In a tape drive, this is the upper flange of the take-up reel, fixed for good to a polycarbonate hub. The hub's radius is 20 mm, with one side cut flat 14.5 mm from the axis; its wall is 2 mm thick and it is hollow and open at the top. The tape pack grows to a radius of 46.1 mm. At every loading a leader block 24 mm long and 16 high, taller than the 13.4 mm between the flanges, is drawn in by a tape from a roller of 12 mm diameter, 62 mm from the axis, and must settle on the hub's flat while the reel turns, counterclockwise seen from above. The reel runs at up to 4,300 rpm. Three screws on a 10 mm circle at the bottom of the hub are driven in after the flange is on. Output: 30,000 a year.

The flange is 94 mm across, which leaves 0.9 mm outside the full pack, and 1.5 mm thick. It is moulded in polycarbonate like the hub, so that the two can be welded. The weld is ultrasonic, and a flat underside would spread the vibration over the full 2 mm of the hub's wall and melt unevenly. So the underside has a ridge round the spigot, 0.5 mm high and pointed at 60 degrees, over the middle of that wall; it touches first, and melts to make the joint. It breaks off about 1 mm short of the flat's two corners, where the melt from both sides would pile up.

Since the block is taller than the gap, it cannot slide in between the flanges. The disc has a gate instead, open from the rim to the hub's flat. Its sides are curved, because the block's straight pull becomes a curve on the turning reel. At the flat the gate is 28 mm long for the 24 mm block.

Such a notch on one side would shake the reel at 4,300 rpm. A second one, turned by 184 degrees and stopping at a radius of 28 mm, balances most of it. The flange by itself stays about 15 g mm heavy on the side away from the gate; the block and the tape's pin, once seated on the flat, make up for that. So the reel's balance is to be judged with them in place, not bare.

Below, a spigot 1.5 mm deep follows the hub's hollow with 0.05 mm of play. Its flat sets the angle, so both flanges' gates line up. The middle is open, and the screwdriver reaches the three screws through it.

The model, in CadQuery:

```python
"""Reel flange."""

import math

import cadquery as cq

BLOCK_L = 24
LEADER_T = 0.2
HUB_R = 20
HUB_FLAT = 14.5
FLANGE_D = 94
FLANGE_T = 1.5
HUB_WALL = 2
BALANCE_R, BALANCE_TURN = 28, 184
RIDGE_H, RIDGE_ANGLE = 0.5, 60


def hub_outline(inset, z):
    r, flat = HUB_R - inset, inset - HUB_FLAT
    half = math.sqrt(r**2 - flat**2)
    return (
        cq.Workplane("XY", origin=(0, 0, z))
        .moveTo(-half, flat)
        .threePointArc((0, r), (half, flat))
        .close()
    )


def flange(z):
    """Block and pin come in through the gate, which follows their path on the turning reel; a shallower one and the seated block balance it."""
    half, flat = BLOCK_L / 2 + 1.5, -HUB_FLAT - LEADER_T
    plane = cq.Workplane("XY", origin=(0, 0, z))
    gate = (
        plane.moveTo(-half, flat)
        .lineTo(half + 1, flat)
        .radiusArc((47, 8), -29)
        .lineTo(50, -50)
        .lineTo(6, -50)
        .lineTo(-6, -34)
        .radiusArc((-half, flat), 28)
        .close()
        .extrude(FLANGE_T)
    )
    return (
        plane.circle(FLANGE_D / 2)
        .extrude(FLANGE_T)
        .cut(gate.rotate((0, 0, 0), (0, 0, 1), BALANCE_TURN))
        .union(plane.circle(BALANCE_R).extrude(FLANGE_T))
        .cut(gate)
    )


def weld_ridge():
    """It melts into the middle of the hub's wall, and breaks off short of the flat's corners."""
    r, flat = HUB_R - HUB_WALL / 2, HUB_WALL / 2 - HUB_FLAT
    half = RIDGE_H * math.tan(math.radians(RIDGE_ANGLE / 2))
    reach = math.sqrt(r**2 - flat**2) - 1

    def section(plane, at):
        return (
            cq.Workplane(plane)
            .polyline([(at - half, 0), (at, -RIDGE_H), (at + half, 0)])
            .close()
        )

    beyond = cq.Workplane("XY", origin=(0, flat + 1 - HUB_R, 0)).box(2 * HUB_R, 2 * HUB_R, 2)
    curve = section("XZ", r).revolve(360, (0, 0, 0), (0, 1, 0)).cut(beyond)
    return curve.union(section("YZ", flat).extrude(2 * reach).translate((-reach, 0, 0)))


disc = (
    flange(0)
    .union(hub_outline(HUB_WALL + 0.05, 0).extrude(-1.5))  # spigot
    .union(weld_ridge())
    .cut(hub_outline(HUB_WALL + 1.5, -1.5).extrude(1.5 + FLANGE_T))
)

result = disc
```
